This part takes drive from a 16B-1 roller chain to a vehicle's axle, turning 1.6 times slower than the 15-tooth pinion at the chain's other end, with up to 633 N m; 200 are needed a year. The axle offers a 1:10 cone that narrows from 39 to 34.5 mm over 45 mm, less the last 2 mm, which are cut off so that the nut can draw the part on. A 10 x 8 x 36 mm parallel key stands in it, its top 21.5 mm from the axis all along, and an M20 nut tightened to 280 N m presses a 50 mm washer against the part at the small end. The chain's mid-plane lies at that small end, a bearing housing begins 47 mm from it toward the large end, and the part must pass a round opening of 214 mm on its way in.

The ratio fixes 24 teeth, which gives a 205 mm tip diameter and 4.5 mm of room all round in the opening. I turn the wheel from C45, mill the teeth, broach the keyway and harden the teeth against wear.

The hub is 62 mm across and 45 mm long, 2 mm longer than the cut cone so that the washer meets the hub and not the axle, and stops 2 mm before the bearing housing. The nut's 280 N m gives about 87 kN. With a friction of 0.15 the cone then carries 0.15 x 87 x 18.4 / (0.05 + 0.15) = 1,200 N m, nearly twice the load, so the key is a reserve.

The chain's plane lies at the end of the bore, so half of the 16.2 mm tooth width stands beyond it. A 156 mm recess, 8.1 mm deep, lets the washer seat inside the rim. Six 40 mm holes take about 0.5 kg out of the 8.1 mm web.

CAD program (CadQuery, mm):

```python
"""Chain wheel."""

import math
import cadquery as cq


def sin(degrees):
    return math.sin(math.radians(degrees))


def cos(degrees):
    return math.cos(math.radians(degrees))


LEAD_IN = 0.5
CHAIN_PITCH, CHAIN_ROLLER, CHAIN_TOOTH = 25.4, 15.88, 16.2  # ISO 606, 16B-1; 60 kN, nine times its greatest pull
WHEEL_TEETH = 24
TOOTH_SEAT, TOOTH_RISE, TOOTH_BEVEL, FLANK_L = 8.1, 5.2, (12, 2), 12  # ISO 606 gap form
ROW_PITCH = 45
WHEEL_RECESS = 156
WHEEL_HOLE = 40
WHEEL_HOLE_CIRCLE = 110
TAPER = 10
TAPER_D = 39
HUB_L = ROW_PITCH
TAPER_TIP = TAPER_D - HUB_L / TAPER
HUB_BOSS_D = 62
KEY_WIDTH = 10
KEY_TOP = 21.8


def bore_profile(bottom, top):
    """A hub's bore between two diameters, with a lead-in at each end, from the top down."""
    slope = (top - bottom) / 2 * LEAD_IN / HUB_L
    return [(top / 2 + LEAD_IN, HUB_L), (top / 2 - slope, HUB_L - LEAD_IN), (bottom / 2 + slope, LEAD_IN), (bottom / 2 + LEAD_IN, 0)]


def pitch_radius(teeth):
    return CHAIN_PITCH / 2 / sin(180 / teeth)


def polar(r, angle):
    return cq.Vector(r * cos(angle), r * sin(angle))


def tooth_flank(teeth):
    """The +Y flank of the tooth gap on +X: its foot, middle and end."""
    seating, flank_r = 65 - 45 / teeth, 0.16 * CHAIN_ROLLER * (teeth + 2)
    centre = cq.Vector(pitch_radius(teeth), 0) - polar(TOOTH_SEAT + flank_r, -seating)
    points = [centre + polar(flank_r, math.degrees(u * FLANK_L / flank_r) - seating) for u in (0, 0.5, 1)]
    return [(p.x, p.y) for p in points]


def tooth_gaps(teeth):
    foot, middle, end = tooth_flank(teeth)
    gap = (
        cq.Workplane("XY", origin=(0, 0, -CHAIN_TOOTH / 2))
        .moveTo(*foot)
        .threePointArc(middle, end)
        .lineTo(end[0], -end[1])
        .threePointArc((middle[0], -middle[1]), (foot[0], -foot[1]))
        .threePointArc((pitch_radius(teeth) - TOOTH_SEAT, 0), foot)
        .close()
        .extrude(CHAIN_TOOTH)
        .val()
    )
    return cq.Workplane("XY").polarArray(0, 0, 360, teeth).eachpoint(lambda loc: gap.moved(loc))


def row_profile(teeth, recess, hub):
    """A row of teeth about z = 0, recessed from below to its middle: from the recess's floor round to the hub."""
    half, tip, (long, deep) = CHAIN_TOOTH / 2, pitch_radius(teeth) + TOOTH_RISE, TOOTH_BEVEL
    return [(recess / 2 - 1, 0), (recess / 2, -1), (recess / 2, -half), (tip - long, -half), (tip, deep - half), (tip, half - deep),
            (tip - long, half), (hub / 2 + 2, half), (hub / 2, half + 2)]


def wheel_profile():
    return row_profile(WHEEL_TEETH, WHEEL_RECESS, HUB_BOSS_D) + [(HUB_BOSS_D / 2, HUB_L - 1), (HUB_BOSS_D / 2 - 1, HUB_L)]


bore = (TAPER_TIP, TAPER_D)

keyway = cq.Workplane("XY").box(KEY_TOP, KEY_WIDTH, HUB_L, centered=(False, True, False))
holes = cq.Workplane("XY").polarArray(WHEEL_HOLE_CIRCLE / 2, 30, 360, 6).circle(WHEEL_HOLE / 2).extrude(HUB_L)

wheel = (
    cq.Workplane("XZ")
    .polyline(wheel_profile() + bore_profile(*bore))
    .close()
    .revolve(360, (0, 0, 0), (0, 1, 0))
    .cut(tooth_gaps(WHEEL_TEETH))
    .cut(keyway)
    .cut(holes)
)

result = wheel
```
